Two electrical boxes, about 4 kg together, need a flat carrier on the front of a walker. It screws to two horizontal 25 mm tubes, which have M5 rivet nuts 240 mm either side of centre.

Positions are from the lower tube's axis, at centre. The upper tube is at +175.
- Battery box: back 350 × 115 mm, centred at −58. M5 screws from behind at ±150, 30 mm above and below its centre. Its cover screws, at ±167 and 40 mm above and below, must be reachable from behind.
- Control box: back 290 × 150 mm, centred at +82. M5 screws at ±120, 52 mm above and below.
- A cable tie goes round the lower tube at ±265.

The frame's posts leave 635 mm between them. Expect knocks from door frames and daily wet wiping. Keep it light. 50 a year, no tooling.

Knocks rule out a brittle sheet, so this is 3 mm clear polycarbonate, routed on a vacuum table in one set-up. No tool has to be paid for.

The sheet is 560 × 318 mm with 12 mm corners. It is high enough for both boxes and both tubes and stays well inside the posts.

M5 screws get 6 mm holes, which leaves 0.5 mm all round for a welded frame's scatter. Four 10 mm holes let a screwdriver through to the battery cover's screws, so the cover comes off with the box in place. Two pairs of 6 mm holes, just above and below the lower tube, take the cable ties.

Behind each box the sheet does nothing, so there is a window: 270 × 64 mm and 210 × 104 mm. Both lie inside the box's outline and its screws. Together they save about 0.14 kg.

The model, in CadQuery:

```python
"""Panel. x runs from the centre to the user's left, and y is the height above the floor: the lower tube's axis, the brief's datum, is at y = 530. The front face, which carries the boxes, is z = 0."""

import cadquery as cq

SIDES = (-1, 1)  # the user's right, then left
TUBE_D = 25
CROSS_Z = (530, 705)
PANEL_T, PANEL_HALF, PANEL_Z, PANEL_CORNER, PANEL_SCREW_Y, PANEL_HOLE_D = 3, 280, (400, 718), 12, 240, 6
PANEL_TIE_Y = 265
TIE_T = 1.2
ACCESS_HOLE_D = 10  # lets a driver at the screws of the pack's cover
PANEL_WINDOWS = ((455, 270, 64), (627, 210, 104))  # behind the two boxes: middle, width and height
PACK_Z = 472
PACK_MOUNTS = (150, 30)
PACK_SCREWS = (167, 40)
CONTROL_Z = 612
CONTROL_MOUNTS = (120, 52)


def grid(half_x, half_y):
    return [(x * half_x, y * half_y) for x in (-1, 1) for y in (-1, 1)]


def rounded_plate(z, width, height):
    return cq.Workplane("XY").center(0, z).rect(width, height).extrude(-PANEL_T).edges("|Z").fillet(PANEL_CORNER)


PANEL_HOLES = ([(side * PANEL_SCREW_Y, z) for side in SIDES for z in CROSS_Z] + [(x, PACK_Z + y) for x, y in grid(*PACK_MOUNTS)] + [(x, CONTROL_Z + y) for x, y in grid(*CONTROL_MOUNTS)]
               + [(x, CROSS_Z[0] + y) for x, y in grid(PANEL_TIE_Y, (TUBE_D + TIE_T) / 2)])
ACCESS_HOLES = [(x, PACK_Z + y) for x, y in grid(*PACK_SCREWS)]

result = (
    rounded_plate(sum(PANEL_Z) / 2, 2 * PANEL_HALF, PANEL_Z[1] - PANEL_Z[0])
    .faces(">Z").workplane(origin=(0, 0, 0))
    .pushPoints(PANEL_HOLES).hole(PANEL_HOLE_D)
    .pushPoints(ACCESS_HOLES).hole(ACCESS_HOLE_D)
)
for z, width, height in PANEL_WINDOWS:
    result = result.cut(rounded_plate(z, width, height))
```
